Inside the robot's base, one carrier holds the electrics above the wheel motors. Datum is the robot's centre at the tops of four pillars; x is forward.

- Pillars: M4 threads at (-41, ±92) and (166, ±45).
- Power board: M3 screws at x = 10 ± 55, y = 0 and ±77. Main board: M3 at x = 112 ± 35, y = ±65. Undersides of both 10 mm up.
- At y = -123, two contactors centred on x = -12 and 58, M4 screws 50 mm apart.
- At y = 123, a fuse holder at x = -12 (screws 58 mm apart) and a converter at x = 64 (66 mm apart).
- A 12.5 mm adhesive tie mount sits at (163, 0), turned 45 degrees. A camera lead drops past at (169, 24).

The battery begins at x = -59, and legs stand at y = ±148. Plugging pushes with 50 N. All units are fitted from above. We build 1,000 a year.

All the units can share one level, so a flat plate does it: 4 mm S235, laser-cut, with no bends.

The outline follows the parts. The middle carries both boards. Wings out to y = ±146 carry contactors, fuse and converter, and stop short of the legs; the rear edge at x = -52 clears the battery. Two ears reach forward to the front pillars. Between them a 24 mm tongue seats the tie mount, and the gap beside it lets the camera lead down.

Since everything is fitted from above, no nuts are used below. The heavier units screw into M4 threads in the plate. The boards stand on standoffs pressed into ten 4.2 mm holes. Threads and standoff holes are drilled to size after the laser.

A 50 N push at a wing's front corner, 85 mm outside the line from rear to front pillar, makes 4.2 N m. Over a strip of this sheet 85 mm wide that is 19 MPa, which is little for S235. Zinc plating finishes it.

The model, in build123d:

```python
"""Electrical plate."""

from build123d import *

CLEAR = {3: 3.4, 4: 4.5, 5: 5.5, 6: 6.6, 8: 9}  # ISO 273 medium
STANDOFF_D = 4.2
BRACKET_T = 4
SHELF_X = (-52, 158)
SHELF_Y = 100
SHELF_WING = (104, 146)
SHELF_EAR = (173, 38)
SHELF_TONGUE_Y = 12  # the tongue between its ears carries the tie mount
PILLARS = [(x, s * y) for x, y in ((-41, 92), (166, 45)) for s in (-1, 1)]
POWER_BOARD, POWER_X = (120, 164), 10
MAIN_BOARD, MAIN_X = (80, 140), 112
BOARD_INSET = 5
CONTACTOR_X = (-12, 58)
CONTACTOR_HOLES = 50
WING_PARTS_Y = 123
FUSE_X = -12
FUSE_HOLES = 58
CONVERTER_X = 64
CONVERTER_HOLES = 66


def four(size, x=0, y=0):
    """The corners of a rectangle about x, y."""
    return [(x + i * size[0] / 2, y + j * size[1] / 2) for i in (1, -1) for j in (1, -1)]


def board_holes(size, x=0, y=0):
    return four((size[0] - 2 * BOARD_INSET, size[1] - 2 * BOARD_INSET), x, y)


BOTH = (1, -1)
POWER_HOLES = board_holes(POWER_BOARD) + [(s * (POWER_BOARD[0] / 2 - BOARD_INSET), 0) for s in BOTH]
SHELF_STANDOFFS = [(POWER_X + x, y) for x, y in POWER_HOLES] + board_holes(MAIN_BOARD, MAIN_X)
WING_SCREWS = ([(x + s * CONTACTOR_HOLES / 2, -WING_PARTS_Y) for x in CONTACTOR_X for s in BOTH]
               + [(x + s * span / 2, WING_PARTS_Y) for x, span in ((FUSE_X, FUSE_HOLES), (CONVERTER_X, CONVERTER_HOLES)) for s in BOTH])

tongue = [(x, SHELF_TONGUE_Y) for x in (SHELF_EAR[0], SHELF_X[1])]
half = [*tongue, (SHELF_X[1], SHELF_EAR[1]), SHELF_EAR, (SHELF_EAR[0], SHELF_Y), (SHELF_WING[0], SHELF_Y), SHELF_WING, (SHELF_X[0], SHELF_WING[1])]
with BuildPart() as plate:
    with BuildSketch() as outline:
        Polygon(*half, *[(x, -y) for x, y in half[::-1]], align=None)
        fillet(outline.vertices(), 5)
    extrude(amount=BRACKET_T)
    for size, points in ((CLEAR[4], PILLARS), (STANDOFF_D, SHELF_STANDOFFS), (4, WING_SCREWS)):
        with Locations(*points):
            Hole(size / 2)

result = plate.part
```
